- Passes the torque of a gear motor to a mop roller that the owner slides on and off.
- Datum: the point on the motor shaft where its flat begins; z toward the shaft's tip at z = 9.
- Shaft: 6 mm, 5.5 mm over the flat.
- Roller: a hexagonal socket, 12.2 mm across flats at its mouth at z = 1, 12.03 mm at its floor at z = 9.3.
- Behind: the nose of a shaft seal's housing ends at z = -1.6.
- Torque: 0.35 N m running, 0.6 N m at the current limit; 180 rpm.
- The owner fits the roller without seeing the socket. This part stays on the shaft.
- Water and detergent may reach it. Quantity: 200,000 a year.

Blind fitting and a small shaft shape this piece. It is a hexagon of 12 mm across flats, which slips into the socket with about 0.2 mm of play, and its leading edges are chamfered by 0.8 mm to find the way in. The mould's draft narrows it toward the tip, as the socket narrows toward its floor, so the play stays even over the 8 mm of engagement.

The D-shaped bore is the harder joint. At 0.35 N m the flat's edge sees about 350 × 3 / (9 × 1.66²) = 42 MPa. I therefore use all 9 mm of the flat and make the bore 0.03 mm tight, which also keeps the dog on when the roller is pulled off. The current limit brings 73 MPa for a moment, more than I like, so this joint needs an endurance test.

Acetal is the choice because it is strong for an unfilled plastic, slides easily in the socket and takes up little water.

The part in FreeCAD (millimetres):

```python
"""Drive dog."""

import math
import FreeCAD as App
import Part
from FreeCAD import Vector

DRAFT = 0.6


def polar(r, angle, z=0):
    return Vector(r * math.cos(math.radians(angle)), r * math.sin(math.radians(angle)), z)


def hexagon(across, z):
    return Part.makePolygon([polar(across / math.sqrt(3), 60 * k, z) for k in range(7)])


def d_hole(d, flat, height):
    """A round with a flat toward +y; flat is the size over it."""
    beyond_flat = Part.makeBox(2 * d, d, height, Vector(-d, flat - d / 2, 0))
    return Part.makeCylinder(d / 2, height).cut(beyond_flat)


DOG_AF = 12
HEIGHT = 9

top_af = DOG_AF - 2 * HEIGHT * math.tan(math.radians(DRAFT))
dog = Part.makeLoft([hexagon(DOG_AF, 0), hexagon(top_af, HEIGHT)], True, True)
top_edges = [e for e in dog.Edges if abs(e.CenterOfMass.z - HEIGHT) < 1e-4]
dog = dog.makeChamfer(0.8, top_edges)
dog = dog.cut(d_hole(5.97, 5.47, HEIGHT))

result = dog
Part.show(result)
```
